A red LED inside a remote shows that it is on. This part closes the hole in front of it.
- Panel: 1.5 mm thick, with a round hole of 6.2 mm.
- The LED sits on a circuit board 8.4 mm behind the panel's inner face, on the hole's axis.
- The light should show as a small bright point. When it is off, the inside of the case must not be seen.
- The part is fitted from inside and can't be pushed in or pulled out by a child.
- It takes knocks on a table.
- Yearly number: 100,000.

Smoked polycarbonate hides the inside, lets red through and takes knocks. The body is 6.1 mm across, for a 6.2 mm hole. A flange 7.8 mm wide and 1 mm thick rests behind the panel, so the lens can't be pulled out; cement under the flange keeps it from being pushed in.

To make a point of light, I put a domed eye, 2.8 mm across, in the middle of a shallow dish. A 3.8 mm bore from behind leaves 1.1 mm of tinted plastic at the eye's edge and 1.7 mm at its crown. Round the bore the body is thicker and so stays darker. The eye stands 0.4 mm out of the panel, the rim 0.2 mm. Moulded in one shot, the lens parts on its flange and is gated there, where the panel hides the mark.

The model, in CadQuery:

```python
"""Lamp lens. A small domed eye in a dish. z points out of the case, and the panel's inner face lies at z = 5."""

import math
import cadquery as cq

PLAY = 0.1  # between moulded pieces that only locate each other
CASE_WALL = 1.5
PANEL_Z = 6.5
LAMP_D = 6.2
LAMP_EYE = 2.8
LAMP_DISH = 0.4


def lean(height, draft):
    return abs(height) * math.tan(math.radians(draft))


under, face = PANEL_Z - CASE_WALL, PANEL_Z + 0.2
eye_rise = LAMP_DISH + 0.2
eye_radius = ((LAMP_EYE / 2) ** 2 + eye_rise**2) / (2 * eye_rise)
lens = (
    cq.Workplane("XZ")
    .moveTo(0, face + 0.2)
    .radiusArc((LAMP_EYE / 2, face - LAMP_DISH), eye_radius)
    .lineTo(LAMP_D / 2 - 0.8, face)
    .lineTo(LAMP_D / 2 - 0.35, face)
    .lineTo((LAMP_D - PLAY) / 2, face - 0.3)
    .lineTo((LAMP_D - PLAY) / 2, under)
    .lineTo(0, under)
    .close()
    .revolve(360, (0, 0, 0), (0, 1, 0))
)

flange = cq.Workplane("XY", origin=(0, 0, under - 1)).circle((LAMP_D + 1.6) / 2).extrude(1)

# the bore widens by its draft of 2 degrees toward the flange
depth = face - LAMP_DISH - 1.1 - (under - 1)
bore = (
    cq.Workplane("XY", origin=(0, 0, under - 1))
    .circle((LAMP_D - 2.4) / 2 + lean(depth, 2))
    .extrude(depth, taper=2)
)

result = lens.union(flange).cut(bore)
```
